Two arms join a foot pump's pedal to its hinge; this is the far one. Coordinates are from the hinge axis, x rearward and y up, pedal stowed. Widths are from the mid-plane.

- 6 mm pins: hinge at (0, 0), piston crosshead at (82.7, 55.4).
- Steel pedal plate, welded on: underside at y 68.5, x 226 to 273.
- Stop under the arm: pressed 1.5 degrees further, the arm lands on it with its point at x 230, y 53. It reaches out to 31 mm.
- Return spring: pushes up with 22 N at (41.9, 20.4), from 29 mm outward. Its 12 mm coils surround the hinge out to 33 mm.
- Room: 28.7 to 36 mm, between cylinder and frame.
- Load: 200 N down at x 250 with the piston blocked.
- Outdoor use; complete pump under 1.1 kg.
- 200,000 a year.

The arm has 7.3 mm of width to work in, and must be stiff and light. A channel pressed from 2 mm S355 fits, with its web's outer face at 35.5 mm and flanges 6.5 mm wide turned inward. The lower flange reaches in to 29 mm, so it lands on the stop and takes the spring's hook.

Plate and stop set the rear depth at 15.5 mm. The arm climbs at 35 degrees and bends level at a knee. Large radii there deepen it to about 17 mm at the crosshead, where bending peaks: 200 x 167 / 170 mm³ = 196 MPa, against 355. The web alone would reach about 390.

The flanges start 7 mm behind the hinge, so the coils can run up to the web. Both holes are 6.3 mm.

Blanking, flanging and piercing suit the volume. Powder coat follows the welding, so the joint is covered too.

The model, in OpenSCAD:

```openscad
// Far arm.

$fn = 96;

ARM_T = 2;
ARM_DEPTH = 15.5;
ARM_FLANGE = 6.5;
ARM_NOSE = 14;
ARM_RISE = 35;
ARM_FRONT = 106;
ARM_END = 268;
KNEE_OUTSIDE = 35;
KNEE_INSIDE = 60;
ARM_RELIEF = 7;  // the flanges start this far behind the hinge, so that the spring's coils run up to the webs
FLANGE_BEND = 0.8;  // the flanges' inside radius, in thicknesses
PIN_HOLE = 6.3;
ARC_STEPS = $fn / 4;  // facets in each rounded corner
eps = 0.01;

function polar(start, angle, along, across = 0) =
    let (c = cos(angle), s = sin(angle))
    [start[0] + along * c - across * s, start[1] + along * s + across * c];

ORIGIN = [0, 0];
CRANK = polar(ORIGIN, ARM_RISE, ARM_FRONT);
CROSSHEAD = polar(ORIGIN, ARM_RISE, 99.5, -2);
ARM_TOP = CRANK[1] + ARM_DEPTH / 2;

function xy(p) = [p[0], p[1]];
function unit(v) = v / norm(v);

// The arc that rounds a corner (x, y, radius) between its neighbours
function corner_arc(before, corner, after) =
    let (
        p = xy(corner),
        radius = corner[2],
        u = unit(xy(before) - p),
        v = unit(xy(after) - p),
        half = acos(u * v) / 2,
        centre = p + unit(u + v) * radius / sin(half),
        first = p + u * radius / tan(half) - centre,
        start = atan2(first[1], first[0]),
        sweep = sign(cross(v, u)) * (180 - 2 * half)
    )
    [for (i = [0 : ARC_STEPS]) polar(centre, start + sweep * i / ARC_STEPS, radius)];

// The points of a face from corners (x, y) or (x, y, radius).
function outline(corners) =
    let (n = len(corners))
    [for (i = [0 : n - 1])
        each len(corners[i]) == 3
            ? corner_arc(corners[(i + n - 1) % n], corners[i], corners[(i + 1) % n])
            : [corners[i]]];

// Where the edges of a cranked bar meet, so far across from its middle line.
function bar_corner(corner, before, after, across) =
    polar(corner, (before + after) / 2, 0, across / cos((before - after) / 2));

// The arm's corners. It tapers from the knee to the hinge.
function arm_edges(grow = 0, past = 0) =
    let (half = ARM_DEPTH / 2 + grow, nose = ARM_NOSE / 2 + grow)
    [
        polar(ORIGIN, ARM_RISE, -ARM_NOSE / 2 - past, -nose),
        concat(bar_corner(CRANK, ARM_RISE, 0, -half), [KNEE_INSIDE - grow]),
        [ARM_END + past, CRANK[1] - half],
        [ARM_END + past, CRANK[1] + half],
        concat(bar_corner(CRANK, ARM_RISE, 0, half), [KNEE_OUTSIDE + grow]),
        polar(ORIGIN, ARM_RISE, -ARM_NOSE / 2 - past, nose)
    ];

// The solid that the outside, or the inside, of a pressed channel lies on. The web's outer face is z = 0.
module bar_form(skin = 0, top = ARM_FLANGE) {
    bend = (FLANGE_BEND + 1) * ARM_T - skin;
    // [inset, height] of each ring, up the bend and then the flange
    levels = concat(
        [for (i = [0 : ARC_STEPS])
            let (a = 90 * i / ARC_STEPS)
            [bend * (1 - sin(a)), skin + bend * (1 - cos(a))]],
        [[0, top]]
    );
    rings = [for (l = levels)
        [for (p = outline(arm_edges(-skin - l[0], 15 - skin))) [p[0], p[1], l[1]]]];
    n = len(rings[0]);
    last = len(rings) - 1;

    polyhedron(
        points = [for (ring = rings) each ring],
        faces = concat(
            [[for (i = [0 : n - 1]) i]],
            [[for (i = [n - 1 : -1 : 0]) last * n + i]],
            [for (k = [0 : last - 1], i = [0 : n - 1])
                let (a = k * n + i, b = k * n + (i + 1) % n)
                each [[a, a + n, b + n], [a, b + n, b]]]
        ),
        convexity = 6
    );
}

// Cuts through the whole height of the channel
module through() {
    translate([0, 0, -eps])
        linear_extrude(ARM_FLANGE + 2 * eps, convexity = 4)
            children();
}

r = ARM_NOSE / 2;
foot = ARM_TOP - ARM_DEPTH;
front = [
    for (c = [
        [ARM_RELIEF, -r - 1], [ARM_RELIEF, 2.5 - r, 2], [-r, 2.5 - r, 4], [-r, r - 2.5, 4],
        [ARM_RELIEF, r - 2.5, 2], [ARM_RELIEF, r + 1], [-30, r + 1], [-30, -r - 1]
    ])
    concat(polar(ORIGIN, ARM_RISE, c[0], c[1]), len(c) == 3 ? [c[2]] : [])
];
rear = [
    [ARM_END - 12, foot - 1], [ARM_END + 30, foot - 1], [ARM_END + 30, ARM_TOP + 1],
    [ARM_END, ARM_TOP + 1], [ARM_END, ARM_TOP - 4, 2], [ARM_END - 12, foot + 2.5, 1]
];

// A channel with both flanges turned inward, its ends trimmed away
difference() {
    bar_form();
    bar_form(ARM_T, ARM_FLANGE + eps);
    through() polygon(outline(front));
    through() polygon(outline(rear));
    through()
        for (p = [ORIGIN, CROSSHEAD])
            translate(p) circle(d = PIN_HOLE);
}
```
